A light two-wheeled robot can rear up on its back wheels when it starts hard. Under its tail it needs something that catches it before 10° and keeps at least 3 mm off the floor in normal driving.

Sizes in mm from the floor below the axle, y rearward. The axle is 32.5 up. The flat underside is 19.2 up and ends at y 38; the floor plate is 2 thick. On the centre line it has two 2.6 holes at y 10 and 18, for 2.2 screws from inside that reach 4.5 below the underside. At y 29 there is a slot 6.4 square.

At stall the motors turn the chassis with up to 0.156 N m about the axle. Smooth tables and classroom floors; 200 a year.

The farther back the heel, the sooner it touches and the smaller its load. Its centre is 34 mm behind the axle, almost at the end of the underside. When it touches, the tilt has brought it to 31 mm behind the axle, and the stalled motors press it down with at most 0.156 / 0.031 = 5 N. With 4 mm of clearance it meets the floor at 7°.

The skid is a fin 6 mm wide and 33 mm long. The heel has a 4 mm radius, so it slides instead of digging in. The force presses the fin up against the underside, and the screws only hold it there. A 6 mm key in the slot keeps the tail from swinging sideways. The front part is 7.6 mm deep, enough for screw holes 6 mm deep.

It is printed in PETG on its side. The beads then run round the heel and into the key, and the floor's push does not pull the layers apart.

The part in CadQuery (millimetres):

```python
"""Tail skid. A fin under the tail, keyed into the floor and screwed from inside."""

import cadquery as cq

REAR_Y = 38
BELLY_Z = 19.2
FLOOR = 2
LEAD_IN = 0.4
PILOT = {1.7: 1.35, 2.2: 1.8, 2.9: 2.3}  # holes for thread-forming screws
SHORT_PILOT_L = 6
SKID_W, SKID_L, SKID_CLEAR, SKID_HEEL_R, SKID_NOSE_H = 6, 33, 4, 4, 7.6
SKID_SCREWS_Y, SKID_KEY_Y, SKID_KEY_L = (10, 18), 29, 6


def seat(points, d, depth):
    """Cuts a hole with a lead-in, down from each current location."""
    return points.cskHole(d, d + 2 * LEAD_IN, 90, depth)


nose, heel = REAR_Y - SKID_L, cq.Vector(REAR_Y - SKID_HEEL_R, SKID_CLEAR + SKID_HEEL_R)
skid = (
    cq.Workplane("YZ")
    .moveTo(nose, BELLY_Z)
    .lineTo(nose, BELLY_Z - SKID_NOSE_H)
    .lineTo(SKID_SCREWS_Y[1] + SKID_W, BELLY_Z - SKID_NOSE_H)
    .lineTo(heel.x - SKID_HEEL_R, heel.y)
    .threePointArc((heel.x, SKID_CLEAR), (REAR_Y, heel.y))
    .lineTo(REAR_Y, BELLY_Z)
    .lineTo(SKID_KEY_Y + SKID_KEY_L / 2, BELLY_Z)
    .lineTo(SKID_KEY_Y + SKID_KEY_L / 2, BELLY_Z + FLOOR)
    .lineTo(SKID_KEY_Y - SKID_KEY_L / 2, BELLY_Z + FLOOR)
    .lineTo(SKID_KEY_Y - SKID_KEY_L / 2, BELLY_Z)
    .close()
    .extrude(SKID_W / 2, both=True)
)
skid = skid.faces(">Z").edges("|X").chamfer(LEAD_IN)
skid = (
    skid.edges("|X")
    .edges(cq.selectors.BoxSelector((-SKID_W, 0, heel.y + 1), (SKID_W, REAR_Y + 1, BELLY_Z - 1)))
    .fillet(SKID_HEEL_R)
)
screws = skid.copyWorkplane(cq.Workplane("XY", origin=(0, 0, BELLY_Z))).pushPoints([(0, y) for y in SKID_SCREWS_Y])
skid = seat(screws, PILOT[2.2], SHORT_PILOT_L)

result = skid
```
